One M6 bolt holds a 3 kg toroidal transformer flat on the steel deck of a bench power supply, and this part fills the coil's eye so that the bolt centres the coil and its washer does not press on the turns. Taken from the coil's axis and lower end, the eye is 32.4 mm across and 61.2 mm long, with both mouths rounded to a 9 mm radius; a 2 mm rubber pad lies under the lower end, and a 25 mm washer sits on the upper one. The supply may be tilted when carried, so the coil's 29 N can act in any direction; bolt and deck are earthed while the winding round the eye reaches 427 V peak, a fuse in the coil opens at 125 °C, and the yearly need is 2,000.

A wound eye is never quite round or smooth, so a separate plug would touch only the high spots. I pour polyurethane into it instead, round a pin that leaves a 6.6 mm hole for the bolt. The resin follows every turn and spreads the coil's weight over the whole eye.

Both ends are level with the coil's, at 61.2 mm, so the washer lies flat. It lies wholly on resin, since it is 25 mm wide in a 32.4 mm eye. Between bolt and coil there are (32.4 - 6.6) / 2 = 12.9 mm of resin, which also insulate the earthed bolt from the winding.

At each mouth the resin spreads over the rounding to 41 mm across. These two rims lock the coil endways even if the bond lets go. I stop at 41 mm, where the rim is still 1.3 mm thick; carried on to the coil's flat end it would thin to a feather edge and chip.

The bolt's torque, and the resin's creep when warm, are to be tested.

The model, in build123d:

```python
"""Potted centre. Resin fills the eye, so that the bolt centres the coil and does not bear on its turns.

The origin is on the coil's axis at half its height, 30.6 mm above its lower end; +z is up.
"""

from build123d import *

CORE_ID, CORE_OD, CORE_H = 58, 100, 42
PRIMARY, BARRIER, SECONDARY, WRAP = 3.2, 1.6, 7.2, 0.8  # build in the eye; half of it outside
BUILD = PRIMARY + BARRIER + SECONDARY + WRAP
COIL_H = CORE_H + 1.5 * BUILD
POT_D = 41
COIL_HOLE = 6.6


def coil_section(build):
    """Through the core and all that is wound on it up to this build."""
    with BuildSketch() as section:
        with Locations((CORE_ID / 2 - build, 0)):
            Rectangle((CORE_OD - CORE_ID) / 2 + 1.5 * build, CORE_H + 1.5 * build, align=(Align.MIN, Align.CENTER))
        if build:
            fillet(section.vertices(), 0.7 * build)
    return section.sketch


with BuildPart() as resin:
    with BuildSketch(Plane.XZ):
        with Locations((COIL_HOLE / 2, 0)):
            Rectangle((POT_D - COIL_HOLE) / 2, COIL_H, align=(Align.MIN, Align.CENTER))
        add(coil_section(BUILD), mode=Mode.SUBTRACT)
    revolve(axis=Axis.Z)

result = resin.part
```
